- Joins a robot's bracket to a servo's output shaft; users fit and remove it.
- Datum: shaft axis, z = 0 at the face where the bracket lies, z positive towards the servo.
- Bracket: four M3 screws on a 14 mm circle.
- Screw into the shaft: M3 × 6, pan head of Ø5.6, which stands 2.4 mm out from the face at z = 0.
- Brass shaft: its end is at z = 1.45, with 25 V grooves of 90°, Ø5.9 outside, Ø5.3 at the root, and an M3 thread in its centre.
- Case: front face at z = 4.85, with a recess of Ø10.6 down to z = 5.25 round the shaft. Raised parts start at radius 10.8 mm.
- Torque: 2.94 N·m at stall, both ways, without added slack.
- Indoors, handled; 100,000 a year.

This is a round part that users see and handle, so it is turned from 6061, which can be anodised. The flange is 19.2 mm across, inside the raised parts, and 2.5 mm thick for the four M3 threads. A 9 mm hub runs on to z = 4.95, just into the recess and 0.3 mm off its floor.

The socket is broached 3.5 mm deep and bears on the flanks of the V grooves, with clearance at tips and roots, so it adds no slack. About 2.35 mm of it is full form. Stall puts 2,940 / 2.8 = 1,050 N on 25 flanks, or 1,050 / (25 × 2.35 × 0.25) = 71 MPa, which both metals take.

A 6.3 mm countersink finds the shaft, and a groove 0.7 mm wide at the floor lets the broach run out. The remaining 1.45 mm web has a 3.2 mm hole, and the M3 screw clamps it to the shaft's end. The web is too thin to sink the screw's head, so the bracket needs a 6.5 mm hole in its middle to lie flat round it.

The model, in build123d:

```python
"""Drive disc."""

import math
from collections import namedtuple
from build123d import *

BODY_T = 29
OVER_LEDGES = 32
OVER_DISCS = 37.25
REAR = 4.0
FRONT = REAR + BODY_T
LEDGE_H = (OVER_LEDGES - BODY_T) / 2
REAR_LEDGE = REAR - LEDGE_H
HUMP = REAR_LEDGE - 1.9
DRAFT = 0.5
OUTPUT_AT = (0, 0)
Serration = namedtuple("Serration", "tip_d root_d")
SERRATIONS, GROOVE_ANGLE = 25, 90
SPLINE = Serration(5.9, 5.3)  # the 25T servo spline, 5.9 mm, with 90 degree V grooves and an M3 bore
SPLINE_TOP = FRONT + 3.4
SOCKET_CLEAR = 0.1  # on diameter at a serrated bore's tips, and half that at its roots, so that it bears on its flanks
DISC_D, DISC_PCD, DISC_THREAD, DISC_HUB_D, DISC_CHAMFER = 19.2, 14, 3.0, 9.0, 0.2
DRIVE_FLANGE = 2.5
DRIVE_HOLE = 3.2
DRIVE_DISC_H = HUMP + OVER_DISCS - FRONT + 0.1
SOCKET_DEPTH = DRIVE_DISC_H - (HUMP + OVER_DISCS - SPLINE_TOP)
SOCKET_MOUTH, RELIEF_D, RELIEF_W = 6.3, 6.3, 0.7  # the socket's lead-in, and the groove that its broach runs out into
UP = (Align.CENTER, Align.CENTER, Align.MIN)


def drafted(sketch, start, end, angle=DRAFT):
    """The sketch drawn from height start to height end, narrowing on its way."""
    with BuildPart() as part:
        for face in sketch.moved(Location((0, 0, start))).faces():
            extrude(face if face.normal_at().Z * (end - start) > 0 else -face, abs(end - start), taper=angle)
    return part.part


def turned(profile):
    """A body of revolution about z through (radius, z) corners."""
    with BuildPart() as part:
        with BuildSketch(Plane.XZ):
            Polygon(*profile, align=None)
        revolve(axis=Axis.Z)
    return part.part


def core_pins(points, diameter, mouth, end, lead_in=0.0):
    """Round holes from their mouth to their end, with a lead-in."""
    radius, way = diameter / 2, math.copysign(1, end - mouth)
    lip = [(radius + lead_in, mouth), (radius, mouth + way * lead_in)] if lead_in else [(radius, mouth)]
    with BuildPart() as part:
        with Locations(*points):
            add(turned([(0, mouth), *lip, (radius, end), (0, end)]))
    return part.part


def groove_plan(root):
    """The V grooves of a serration down to that diameter, the first on +x."""
    depth = 0.4
    half = depth * math.tan(math.radians(GROOVE_ANGLE / 2))
    with BuildSketch() as sketch:
        with PolarLocations(root / 2, SERRATIONS):
            Polygon((0, 0), (depth, -half), (depth, half), align=None)
    return sketch.sketch


def socket_plan(serration, grip=0.0):
    """The bore that fits a serration's flanks without play; grip draws them in."""
    with BuildSketch() as sketch:
        Circle((serration.tip_d + SOCKET_CLEAR / 2) / 2)
        add(groove_plan(serration.root_d - grip), mode=Mode.SUBTRACT)
        Circle((serration.root_d + SOCKET_CLEAR) / 2)
    return sketch.sketch


def countersink(diameter, z, way):
    """A 90 degree cone with its mouth at that height."""
    return turned([(0, z), (diameter / 2, z), (0, z + way * diameter / 2)])


def disc(flange, height):
    """Flange and hub, the outer face at z = 0, with four M3 holes for a bracket."""
    with BuildPart() as part:
        add(turned([(0, 0), *disc_profile(flange, height), (0, height)]))
        with PolarLocations(DISC_PCD / 2, 4):
            add(core_pins([OUTPUT_AT], DISC_THREAD, 0, flange, DISC_CHAMFER), mode=Mode.SUBTRACT)
    return part.part


def disc_profile(flange, height):
    rim, hub, c = DISC_D / 2, DISC_HUB_D / 2, DISC_CHAMFER
    return [(rim - c, 0), (rim, c), (rim, flange - c), (rim - c, flange), (hub, flange), (hub, height - c), (hub - c, height)]


with BuildPart() as part:
    add(disc(DRIVE_FLANGE, DRIVE_DISC_H))
    Cylinder(DRIVE_HOLE / 2, DRIVE_DISC_H, align=UP, mode=Mode.SUBTRACT)
    # 25T socket, a light push fit on the spline
    floor = DRIVE_DISC_H - SOCKET_DEPTH
    add(drafted(socket_plan(SPLINE), DRIVE_DISC_H, floor, 0), mode=Mode.SUBTRACT)
    add(countersink(SOCKET_MOUTH, DRIVE_DISC_H, -1), mode=Mode.SUBTRACT)
    add(core_pins([OUTPUT_AT], RELIEF_D, floor + RELIEF_W, floor), mode=Mode.SUBTRACT)

result = part.part
```
